This plate is the base of a scrubber's brush deck: it must cover two 230 mm discs turning under it and carry their gearmotors. From the midpoint between the disc axes (x across, y forward, mm), the motors sit at x = ±118, each with a 40 pilot and four M6 screws on a 56 square; two upright guide screws with M6 threads stand at (0, 7) and (0, 63), each with a nut under the plate, two M6 water nozzles at (±72, -70), and two link cheeks are welded on with outer faces at x = ±45. Under the plate, a rim of 125 outside radius and 3.04 thickness is welded on round the outer side of each disc, to carry its skirt. A caster wheel sweeps a circle of radius 83 about (0, 175), springs round the guide screws press down with up to 168 N, everything is wet with detergent, and 400 are built a year.

Stainless 304 suits the wet and the welding, and a flat laser-cut blank takes every hole in one setting. Two round ends of 125 mm radius cover the discs with 10 mm to spare. The rims lie flush with them and take 3 mm of that, which leaves the discs 7 mm. The waist between them is only 160 mm wide, so its front edge stays 12 mm from the caster's sweep; the round ends pass it by 3 mm.

The springs press in the middle while the discs bear at ±118 mm. That bends the waist with 84 N × 118 mm = 9.9 Nm. At 3.04 mm thick, less the two guide holes, it sees 43 MPa even without help from the cheeks.

The motor pilots get 40.4 mm holes and their screws 6.6 mm. Guide screws and nozzles go into tapped M6 holes. The sheet gives a guide screw three threads at most, and fewer past the neck under its shoulder, so it is the nut below that holds it. Corners at the waist are rounded by 10 mm, and the outline is broken by 0.3 mm on both faces, since hands reach here to change brushes.

CAD program (CadQuery, mm):

```python
"""Deck plate."""

import cadquery as cq

SIDES = (-1, 1)
PLATE = 3.04
CLEAR = {3: 3.4, 4: 4.5, 5: 5.5, 6: 6.6, 8: 9, 10: 11, 12: 13}  # clearance holes
EDGE_BREAK = 0.3  # on cut edges that a hand meets


def corners(x, y, at=(0, 0)):
    return [(at[0] + s * x, at[1] + t * y) for s in SIDES for t in SIDES]


NOZZLES = [(s * 72, 150) for s in SIDES]
DECK_Y = 220
DECK_R = 125
DISC_X = 118
GEAR_SCREWS = [p for s in SIDES for p in corners(28, 28, (s * DISC_X, 0))]
GEAR_PILOT = 40
CROSSHEAD_Y = 255
GUIDE_Y = 28
GUIDES = [(0, CROSSHEAD_Y + s * GUIDE_Y) for s in SIDES]


def deck_plate_blank():
    disc = cq.Workplane("XY").moveTo(DISC_X, 0).circle(DECK_R).extrude(PLATE)
    return (
        cq.Workplane("XY")
        .rect(2 * DISC_X, 160)
        .extrude(PLATE)
        .union(disc)
        .union(disc.mirror("YZ"))
        .edges("|Z")
        .edges(cq.selectors.BoxSelector((-DISC_X, -DECK_R, -1), (DISC_X, DECK_R, PLATE + 1)))
        .fillet(10)
    )


result = (
    deck_plate_blank()
    .faces("|Z")
    .edges()
    .chamfer(EDGE_BREAK)
    .pushPoints([(s * DISC_X, 0) for s in SIDES])
    .circle((GEAR_PILOT + 0.4) / 2)
    .cutThruAll()
    .pushPoints(GEAR_SCREWS)
    .circle(CLEAR[6] / 2)
    .cutThruAll()
    .pushPoints([(x, y - DECK_Y) for x, y in NOZZLES + GUIDES])
    .circle(6 / 2)
    .cutThruAll()
)
```
